- Holds an LED strip behind the curved light slot in each corner of a vehicle; 800 a year.
- Datum: centre of the corner's curve at the slot's mid-height; x toward the vehicle's end, y toward its side, z up.
- Shell inside: radius 53.5, running on into flat walls.
- Slot: 16 high, from y -52 on the end wall, round the corner, to x -9 on the side wall.
- Lens: 2 thick, bonded inside the shell, z ±15.
- Strip: self-adhesive, 10 high and 2 thick. It must face outward along the whole slot without touching the lens.
- Fixing points: two M3 studs on the end wall at y -15, z ±22, with 6 long spacers.
- A sensor fills the end wall beyond y -32, above z 17.
- The same piece should serve all four corners.

The strip needs a smooth backing that follows the corner. This is a band of 1.5 mm 5052, 20 mm high, rolled to an outside radius of 47.5 mm: the shell's 53.5 less the spacers' 6. With 2 mm of strip on it and 2 mm of lens on the shell, 2 mm of air remain between them.

Its straight ends run to y -52 and x -9, so the slot is lit from end to end. The metal stays bare and reflects light outward.

One upright ear, 12 mm wide, crosses the band at y -15 and carries both 3.4 mm holes. They lie 22 mm above and below the middle, so studs and spacers miss the lens, and the ear misses the sensor.

Band and ear are symmetrical about mid-height. Turned over, the piece fits the opposite hand, so one flat blank and one rolling set-up serve every corner.

CAD program (FreeCAD, mm):

```python
"""Light carrier."""

from math import sqrt
import FreeCAD as App
import Part
from FreeCAD import Vector

CLEARANCE = {3: 3.4, 4: 4.5, 5: 5.5, 6: 6.6, 8: 9}
LENGTH, WIDTH, CORNER_R = 780, 540, 55
SHELL_T = 1.5
END_X, SIDE_Y = LENGTH / 2, WIDTH / 2
INNER_R = CORNER_R - SHELL_T
CORNER_X, CORNER_Y = END_X - CORNER_R, SIDE_Y - CORNER_R
LIGHT_X = 326
LIGHT_Y = 163
CARRIER_SPACER_L = 6
CARRIER_H = 20
CARRIER_R, CARRIER_STUD_Y, CARRIER_STUD_PITCH, CARRIER_EAR_W = INNER_R - CARRIER_SPACER_L, 200, 44, 12


def line(a, b):
    return Part.LineSegment(a, b).toShape()


def arc(a, b, c):
    return Part.Arc(a, b, c).toShape()


def corner_band(radius, t, h, lap):
    """A band inside a corner of the shell, about the corner's centre, that runs lap past both ends of the light slot."""
    x, y = LIGHT_X - lap - CORNER_X, LIGHT_Y - lap - CORNER_Y
    z = -h / 2
    inner = radius - t
    mid_out, mid_in = radius / sqrt(2), inner / sqrt(2)
    section = Part.Wire([
        line(Vector(radius, y, z), Vector(radius, 0, z)),
        arc(Vector(radius, 0, z), Vector(mid_out, mid_out, z), Vector(0, radius, z)),
        line(Vector(0, radius, z), Vector(x, radius, z)),
        line(Vector(x, radius, z), Vector(x, inner, z)),
        line(Vector(x, inner, z), Vector(0, inner, z)),
        arc(Vector(0, inner, z), Vector(mid_in, mid_in, z), Vector(inner, 0, z)),
        line(Vector(inner, 0, z), Vector(inner, y, z)),
        line(Vector(inner, y, z), Vector(radius, y, z)),
    ])
    return Part.Face(section).extrude(Vector(0, 0, h))


y = CARRIER_STUD_Y - CORNER_Y
band = corner_band(CARRIER_R, SHELL_T, CARRIER_H, 0)

x = CARRIER_R - SHELL_T
r, k = CARRIER_EAR_W / 2, CARRIER_STUD_PITCH / 2
slot = Part.Wire([
    line(Vector(x, y + r, -k), Vector(x, y + r, k)),
    arc(Vector(x, y + r, k), Vector(x, y, k + r), Vector(x, y - r, k)),
    line(Vector(x, y - r, k), Vector(x, y - r, -k)),
    arc(Vector(x, y - r, -k), Vector(x, y, -k - r), Vector(x, y + r, -k)),
])
ears = Part.Face(slot).extrude(Vector(SHELL_T, 0, 0))
for z in (-k, k):
    ears = ears.cut(Part.makeCylinder(CLEARANCE[3] / 2, SHELL_T, Vector(x, y, z), Vector(1, 0, 0)))

result = band.fuse(ears).removeSplitter()
Part.show(result)
```
